- Fixed half of a quadcopter's outrunner motor: it carries the stator and both bearings, and bolts to the arm.
- Heights are from the arm's top face, on the rotor's axis.
- Four M3 screws on a 19 mm circle come up through the arm and reach 5 mm above its face.
- The stator has a 14 mm bore and is 15 mm high. Its core must start at 9 mm; the windings hang down to 6.5 mm.
- Two 5 x 11 x 5 mm bearings sit at 3 to 8 mm and 19.5 to 24.5 mm.
- The turning bell, 34.1 mm inside, comes down to 5.5 mm.
- Three 2.3 mm leads leave along the arm, and cooling air must enter from below.
- Loads: 38 N upward through the lower bearing, 0.6 N m, 13,000 rpm.
- 8,000 a year; dusty air.

Stator and bearings must share one axis, so foot and tube are one piece, turned from 7075 bar. This alloy suits the short threads and a tube wall of only 1.5 mm. Milling adds the openings and threads, and anodising protects it.

The foot is 32 mm across and 5 mm thick, which uses the screws' full reach and leaves 0.5 mm under the bell. Four 12 mm scallops between the screws let in air and let out the leads.

A 15.4 mm shoulder ends at 9 mm and sets the stator's height. Above it the tube is 13.96 mm, which leaves a thin film for adhesive.

The bearing seats are 10.99 mm, for a light press. Between them the bore narrows to 9.8 mm. The lower bearing pushes up against that step: 38 N on 19 mm² is 2 MPa. The seats are cut from opposite ends, so each is held to 0.02 mm in position.

CAD program (build123d, mm):

```python
"""Motor base."""

import math
from build123d import *

CORNERS = {"front left": (1, 1), "front right": (1, -1), "rear right": (-1, -1), "rear left": (-1, 1)}
M3 = 3
MOTOR_PCD = 19
EDGE_BREAK = 0.3
BASE_D, BASE_T, BASE_SCALLOP, BASE_SCALLOP_AT = 32, 5, 12, 15.5
TUBE_D, TUBE_SHOULDER_D, TUBE_TOP = 13.96, 15.4, 24.5
BEARING_D = 11
BEARING_W = 5
BEARING_STOP = 9.8
BEARING_SEAT, BEARING_Z = BEARING_D - 0.01, (3, TUBE_TOP - BEARING_W)  # the middle of an M6 seat
STATOR_Z = 9
UP = (Align.CENTER, Align.CENTER, Align.MIN)


def four(x, y):
    return [(sx * x, sy * y) for sx, sy in CORNERS.values()]


MOTOR_HOLES = four(*[MOTOR_PCD / 2 * math.sin(math.radians(45))] * 2)
BASE_PROFILE = [(BEARING_SEAT / 2 + EDGE_BREAK, 0), (BASE_D / 2 - EDGE_BREAK, 0), (BASE_D / 2, EDGE_BREAK), (BASE_D / 2, BASE_T - EDGE_BREAK), (BASE_D / 2 - EDGE_BREAK, BASE_T),
                (TUBE_SHOULDER_D / 2, BASE_T), (TUBE_SHOULDER_D / 2, STATOR_Z), (TUBE_D / 2, STATOR_Z), (TUBE_D / 2, TUBE_TOP - EDGE_BREAK), (TUBE_D / 2 - EDGE_BREAK, TUBE_TOP),
                (BEARING_SEAT / 2 + EDGE_BREAK, TUBE_TOP), (BEARING_SEAT / 2, TUBE_TOP - EDGE_BREAK), (BEARING_SEAT / 2, BEARING_Z[1]), (BEARING_STOP / 2, BEARING_Z[1]),
                (BEARING_STOP / 2, BEARING_Z[0] + BEARING_W), (BEARING_SEAT / 2, BEARING_Z[0] + BEARING_W), (BEARING_SEAT / 2, EDGE_BREAK)]

with BuildPart() as base:
    with BuildSketch(Plane.XZ):
        Polygon(*BASE_PROFILE, align=None)
    revolve(axis=Axis.Z)
    with PolarLocations(BASE_SCALLOP_AT, 4):
        Cylinder(BASE_SCALLOP / 2, BASE_T, align=UP, mode=Mode.SUBTRACT)  # air and the leads pass here
    with Locations(*MOTOR_HOLES):
        Cylinder(M3 / 2, BASE_T, align=UP, mode=Mode.SUBTRACT)

result = base.part
```
